An encoder rides on a motor's shaft with its own bearings. Something has to stop its housing from turning, yet let it follow the shaft: 0.03 mm of run-out, and a little axial growth as the motor warms.

Seen along the shaft, with the axis at 0, 0:
- Fixed side: two posts at (0, ±27.5), each with an M3 screw.
- Housing: two pads with M2.5 threads at (12.8, 19.6) and (−12.8, −19.6). Pads and posts bear on opposite faces of your part.
- A hub 24 mm across passes through the middle. Everything must stay within 64 mm across.

Aim for at least 900 N·m/rad against turning, at most 100 N/mm sideways and at most 2 N/mm along the axis. The fitter must be able to turn the housing by 2.5° each way before tightening. It flexes once a turn at 3000 r/min, for years. We build 12,000 encoders a year.

One flat piece of 301 spring strip, 0.5 mm thick, can do all three jobs if its arms are loaded along their length when the housing tries to turn. It is stamped in a progressive die.

A ring, 38 mm outside with a 27 mm bore, clears the hub and joins two corner tabs. From each tab a long arm runs to a post, and a shorter one, square to it, runs to the housing. Turning pulls or pushes the arms endwise, which is stiff. A sideways move bends one pair or the other, and an axial move bends them across their 0.5 mm thickness. The arms are 1.5 mm wide.

I estimate 1100 N·m/rad, 30 to 70 N/mm sideways and 1.4 N/mm axially, still to be tested. Run-out then puts about 2 N on the bearings.

The post holes are slots with 3 mm of travel: ±1.5 mm at 27.5 mm is 3.1° each way. Corners have 0.8 mm radii against fatigue.

The part in CadQuery (millimetres):

```python
"""Encoder leaf spring. Keeps the housing from turning (1100 N m/rad), and lets it follow the shaft sideways (30 to 70 N/mm) and along the axis (1.4 N/mm)."""

from math import atan2, degrees, sqrt
import cadquery as cq

m3_clear = 3.4
post_circle = 55
post_angles = (90, 270)
slot_travel = 3
leaf_t = 0.5
leaf_d = 38
leaf_bore = 27
leaf_pad = 6.4
leaf_hole = 2.7
arm_w, arm_offset, arm_root, short_arm_end, tab_reach, tab_length, leaf_r = 1.5, 22, 16, 8, 19, 8, 0.8


def post_slots(width):
    return (
        cq.Workplane("XY")
        .polarArray(post_circle / 2, post_angles[0], 360, len(post_angles))
        .slot2D(slot_travel + width, width, 90)
        .extrude(leaf_t)
    )


long_arm_end = sqrt((post_circle / 2) ** 2 - arm_offset ** 2)
leaf_turn = post_angles[0] - degrees(atan2(arm_offset, long_arm_end))

leaf_screws = [(-arm_offset, -short_arm_end), (arm_offset, short_arm_end)]


def leaf_outline():
    """A ring with two tabs; from each, a long arm runs to a post and a short one, square to it, to the housing."""
    inner, outer = arm_offset - arm_w / 2, arm_offset + arm_w / 2
    # The short arm meets its round screw pad here
    pad_start = -short_arm_end + sqrt((leaf_pad / 2) ** 2 - (arm_w / 2) ** 2)
    tab = (
        cq.Workplane("XY")
        .moveTo(tab_length - arm_root, inner - tab_length)
        .lineTo(-arm_root, inner)
        .lineTo(long_arm_end, inner)
        .lineTo(long_arm_end, outer)
        .lineTo(-tab_reach, outer)
        .lineTo(-outer, tab_reach)
        .lineTo(-outer, pad_start)
        .threePointArc((-arm_offset, -short_arm_end - leaf_pad / 2), (-inner, pad_start))
        .lineTo(-inner, arm_root)
        .lineTo(tab_length - inner, arm_root - tab_length)
        .close()
        .extrude(leaf_t)
    )
    body = cq.Workplane("XY").circle(leaf_d / 2).extrude(leaf_t)
    for turn in (0, 180):
        body = body.union(tab.rotate((0, 0, 0), (0, 0, 1), leaf_turn + turn))
    body = body.union(post_slots(leaf_pad))
    # All corners but the smooth ones, where the post pads' straight sides meet their round ends
    return (
        body.edges("|Z")
        .filter(lambda e: abs(abs(e.Center().x) - slot_travel / 2) > 0.01)
        .fillet(leaf_r)
    )


bore = cq.Workplane("XY").circle(leaf_bore / 2).extrude(leaf_t)
screw_holes = (
    cq.Workplane("XY")
    .pushPoints(leaf_screws)
    .circle(leaf_hole / 2)
    .extrude(leaf_t)
    .rotate((0, 0, 0), (0, 0, 1), leaf_turn)
)

leaf = (
    leaf_outline()
    .cut(bore)
    .cut(screw_holes)
    # The slots trim the encoder's angle by 3 degrees each way
    .cut(post_slots(m3_clear))
)

result = leaf
```
